- Side cover of a delivery robot's body, taken off for repairs.
- Datum: the floor, and the robot's upright axis; +x is outward, +y toward the doors.
- Covers heights 264 to 905, from y -165 to the door's edge at y 181. Outside face: x 203 in the middle, crowned to 3600, corner 62.
- Its foot locates in a plastic sill at height 264, with slots 5.5 x 2.4 mm at x 194, y -100, 0, 100.
- Top: 3.9 mm tapping screws through brackets at x 186, y -145, -60, 80, height 871. The brackets' feet lie on the body's top plate, each held by an M4 screw from above.
- A cap sits over the panel's top edge at height 905 and covers those M4 screws. It comes off first, by four screws under the screen.
- Rubber pads back it at y -113 and 40, heights 480 and 690, at x 200.
- A door's leg slides behind it, with its outer face at x 188.5 from y 119 on. When shut, that door ends at height 563; below it a second door stands further in, its side at x 183. An open door bares the bay's frame, its side at x 167. Guests mustn't see past the panel.
- Load: a person leaning on the side.
- 2,000 a year.

For repairs the panel should come away with three fixings, so its foot has no screws. Three pegs, 8 mm long, drop into the sill and only the top is fastened. With the cap off and the brackets' three M4 screws out, its top is leaned out by 1 mm, and it lifts 8 mm, then comes away sideways.

It is a 3 mm ABS moulding, painted. Each peg is the end of a rib that runs up to height 840, so one feature stiffens the tall wall and locates it. The ribs are 1.6 mm thick at the tip and about 2 at the root, thin enough not to sink the painted face. Between the pads the wall spans only 153 by 210 mm when someone leans on it.

The door's edge, 140 mm beyond the pads, is too weak for that. The strip with the last rib and the jamb has about 1,150 mm⁴ and is held only at foot and brackets, 607 mm apart. In ABS of 2,300 MPa it gives 1.5 mm, all the room beside the leg, under 48 x 2,300 x 1,150 x 1.5 / 607³ = 0.85 N; the rest of the wall helps, but a lean is a hundred times that. The jamb then presses on the door's leg, and a moving door may stop until the person stands back. So the jamb's inner edge carries a polyethylene slide tape, 2.5 mm wide and 0.5 mm thick, and bears on the leg without scraping. The tape runs the jamb's whole height, so that the leg never passes its ends and can't peel it. The body's top plate could: above the jamb its edge lies at x 190, in line with the tape's face at 190.5 - 0.5 = 190. So the panel's top is leaned out by 1 mm whenever the panel is lifted off or lowered on.

At the door the edge returns inward to x 190.5. That leaves 1.5 mm between the tape and the sliding leg, and closes the view into the body only where the leg stands. Below the shut door the jamb alone would leave 190.5 - 183 = 7.5 mm open to the second door, and beside an open bay 190.5 - 167 = 23.5 mm to its frame. The jamb can't reach further in without meeting the leg. So a self-adhesive brush strip, 30 mm high with its pile, is stuck to the inside of the wall just behind the jamb, over the whole height. The jamb hides 5 mm of it, and the other 25 mm cover both gaps. The doors push the pile aside, into the 7 mm between the leg and the panel's wall. When the panel goes back on, the pile is stroked down first, so that none is caught between jamb and leg. Three drafted bosses at the top take the brackets.

CAD program (CadQuery, mm):

```python
"""Right panel."""

from math import radians, sqrt, tan
import cadquery as cq

WIDTH, LENGTH, HEIGHT = 406, 476, 950
CORNER_R, SIDE_R, END_R = 62, 3600, 1800  # round corners between slightly crowned faces
WALL, SEAM, DRAFT = 3, 0.5, 1
SILL_Z = 264
CAP_Z = 905
PANEL_SEAM_Y, DOOR_SEAM_Y, JAMB_X = -165, 180, 190.5
RIB_YS, RIB_TOP, PEG_X, PEG_W, PEG_DROP = (-100, 0, 100), 840, 191.5, 5, 8  # side panel ribs and pegs
BRACKET_T = 2
BRACKET_EYE = 18
SHEET_T = 2
TOP_Z = 885
TOP_TOP = TOP_Z + SHEET_T
SIDE_BOSS_X = 186
SIDE_BOSS_YS = (-145, -60, 80)
X, Y, Z = cq.Vector(1, 0, 0), cq.Vector(0, 1, 0), cq.Vector(0, 0, 1)


def lean(depth, angle=DRAFT):
    return depth * tan(radians(angle))


def at_z(z):
    return cq.Workplane("XY", origin=(0, 0, z))


def rod(at, way, d, length, end_d):
    """A cone that ends at another diameter."""
    return cq.Solid.makeCone(d / 2, end_d / 2, length, cq.Vector(*at), way)


def boss(body, tip, way, length, screw):
    """A drafted boss for a thread-forming screw, from its tip to a wall that lies length away."""
    body = body.union(rod(tip, way, 2 * screw, length + WALL / 2, 2 * screw + 2 * lean(length)))
    return body.cut(rod(tip, way, 0.8 * screw, length + 0.5, 0.8 * screw - 2 * lean(length, 0.6)))


def corner_centre():
    """Centre of the corner arc that is tangent to a crowned side and a crowned end."""
    side, end = cq.Vector(WIDTH / 2 - SIDE_R, 0, 0), cq.Vector(0, LENGTH / 2 - END_R, 0)
    gap, way = (end - side).Length, (end - side).normalized()
    along = ((SIDE_R - CORNER_R) ** 2 - (END_R - CORNER_R) ** 2 + gap**2) / (2 * gap)
    return side + way * along + Z.cross(way) * sqrt((SIDE_R - CORNER_R) ** 2 - along**2), side, end


def plan(inset, z):
    """The robot's outline seen from above: eight tangent arcs."""
    centre, side, end = corner_centre()
    quarter = [centre + way.normalized() * (CORNER_R - inset) for way in (centre - side, X + Y, centre - end)]
    half = [X * (WIDTH / 2 - inset), *quarter, Y * (LENGTH / 2 - inset), *(cq.Vector(-p.x, p.y, 0) for p in reversed(quarter))]
    points = [(p.x, p.y) for p in (*half[1:], *(p * -1 for p in half), *half[:2])]
    outline = at_z(z).moveTo(*points[0])
    for k in range(0, 16, 2):
        outline = outline.threePointArc(points[k + 1], points[k + 2])
    return outline.close()


def skin_x(y, inset=WALL):
    return WIDTH / 2 - SIDE_R + sqrt((SIDE_R - inset) ** 2 - y * y)


def column(inset, z0, z1):
    return plan(inset, z0).extrude(z1 - z0)


low, high = SILL_Z + SEAM, CAP_Z - SEAM

# the door jamb returns inward; its edge takes a slide tape, and the wall behind it a brush strip
jamb = (
    cq.Workplane("XY")
    .polyline([(0, DOOR_SEAM_Y + 1), (WIDTH / 2, DOOR_SEAM_Y - WALL), (WIDTH / 2, LENGTH), (0, LENGTH)])
    .close()
    .extrude(HEIGHT)
)
room = column(WALL, SILL_Z, CAP_Z).cut(jamb)

panel = (
    at_z(low)
    .polyline([(JAMB_X, PANEL_SEAM_Y), (JAMB_X + 20, PANEL_SEAM_Y), (JAMB_X + 20, DOOR_SEAM_Y - lean(20)), (JAMB_X, DOOR_SEAM_Y)])
    .close()
    .extrude(high - low)
    .intersect(column(0, SILL_Z, CAP_Z))
    .cut(room)
)
for y in RIB_YS:  # each rib runs on below the edge as a peg
    for x, z0, z1 in ((skin_x(y, WALL / 2), low, RIB_TOP), (PEG_X + PEG_W, low - PEG_DROP, low)):
        root = 0.8 + lean(x - PEG_X)
        rib = (
            at_z(z0)
            .polyline([(PEG_X, y - 0.8), (x, y - root), (x, y + root), (PEG_X, y + 0.8)])
            .close()
            .extrude(z1 - z0)
        )
        panel = panel.union(rib)
for y in SIDE_BOSS_YS:
    panel = boss(panel, (SIDE_BOSS_X, y, TOP_TOP + BRACKET_T - BRACKET_EYE), X, skin_x(y) - SIDE_BOSS_X, 3.9)

result = panel
```
